In each corner of a robot track's bed, a horizontal plate must lead the drive's thrust from the web under the rail to the outer wall. The worst case is 5 kN along the bed on one plate, when the carriage meets its end stop. It fills a pocket of 752 mm along the bed by 152 mm across, between two ribs, the web and the wall.

From the pocket's middle, first toward the bed's end and then outward, it also carries a sensor bracket on M5 screws at (180, 45) and (180, 61), a distribution box on M5 screws at (233, 29) and (357, 29), and an M6 earth stud at (295, −16). A sensor lead rises past it at (65, 7). Not every corner has all of these, but one design should serve all four. Volume is 240 a year.

The thrust crosses this plate as shear, and there is plenty of length for it. I take 5 mm S235, laser-cut, with all four edges welded. At 752 × 152 mm it would be exactly as large as its pocket: it would have no play, and the least error in the ribs, the web or the wall would keep it out. So its outline is 750 × 150 mm about the pocket's middle, which leaves a gap of 1 mm at each edge for the weld to bridge.

Three windows of 130 × 90 mm save weight, and the sensor's lead comes up through the one nearest the bed's end. They leave 750 − 390 = 360 mm of solid length: 5,000 N over 360 × 5 mm is about 3 MPa. The windows are set toward one end, which leaves 245 mm of unbroken plate at the other. That end takes most of the shear and has room for all the threads.

Every plate gets the same four M5 and one M6 threads, tapped right through. Turned over, it fits the next corner, so there is one piece instead of two hands. The threads are cut after welding.

The part in FreeCAD (millimetres):

```python
"""Tie plate. X points to the bed's end and Y outward; turned over, it serves the next corner."""

import FreeCAD as App
import Part
from FreeCAD import Vector

BED_L = 4000
PLATE_T = 8  # webs, ribs, and the sides between their holes
SIDE_X = 520  # outer face
FOOT_PITCH, FOOT_N = 760, 6
FOOT_YS = [(i - (FOOT_N - 1) / 2) * FOOT_PITCH for i in range(FOOT_N)]
WEB_X = 356  # middle of the web under each rail
WINDOW_R = 25
STOUT_T = 5
TIE_L, TIE_W = FOOT_PITCH - PLATE_T, SIDE_X - WEB_X - 1.5 * PLATE_T  # the pocket in each end bay, where a plate takes the thrust from web to side plate
TIE_GAP = 1  # at each edge of the plate, for the weld to bridge
TIE_X = SIDE_X - PLATE_T - TIE_W / 2
TIE_Y = FOOT_YS[-1] - FOOT_PITCH / 2
TIE_WINDOW, TIE_WINDOW_YS = (130, 90), (-275, -105, 65)  # from the plate's middle
BUFFER_L = 50
EARTH_STUD = (420, -1815)
SLOW_ZONE = 250  # before each pair of buffers
HOME_Y = BED_L / 2 - BUFFER_L - SLOW_ZONE
HOME_ARM_X = 448
HOME_SCREW_XS = (33, 49)
BOX_X = 465
BOX_Y = -1815
BOX_HOLES = 124
SIDES = (1, -1)
TIE_TAPS = {5: [(HOME_Y - TIE_Y, HOME_ARM_X + x - TIE_X) for x in HOME_SCREW_XS] + [(s * BOX_HOLES / 2 - BOX_Y - TIE_Y, BOX_X - TIE_X) for s in SIDES],
            6: [(-EARTH_STUD[1] - TIE_Y, EARTH_STUD[0] - TIE_X)]}


def centred_box(length, width, x=0):
    return Part.makeBox(length, width, STOUT_T, Vector(x - length / 2, -width / 2, -STOUT_T / 2))


def tie_window(y):
    window = centred_box(*TIE_WINDOW, y)
    corners = [e for e in window.Edges if e.BoundBox.ZLength > STOUT_T / 2]
    return window.makeFillet(WINDOW_R, corners)


plate = centred_box(TIE_L - 2 * TIE_GAP, TIE_W - 2 * TIE_GAP)
for y in TIE_WINDOW_YS:
    plate = plate.cut(tie_window(y))
for d, places in TIE_TAPS.items():
    for x, y in places:
        plate = plate.cut(Part.makeCylinder(d / 2, 2 * STOUT_T, Vector(x, y, -STOUT_T)))

result = plate
Part.show(result)
```
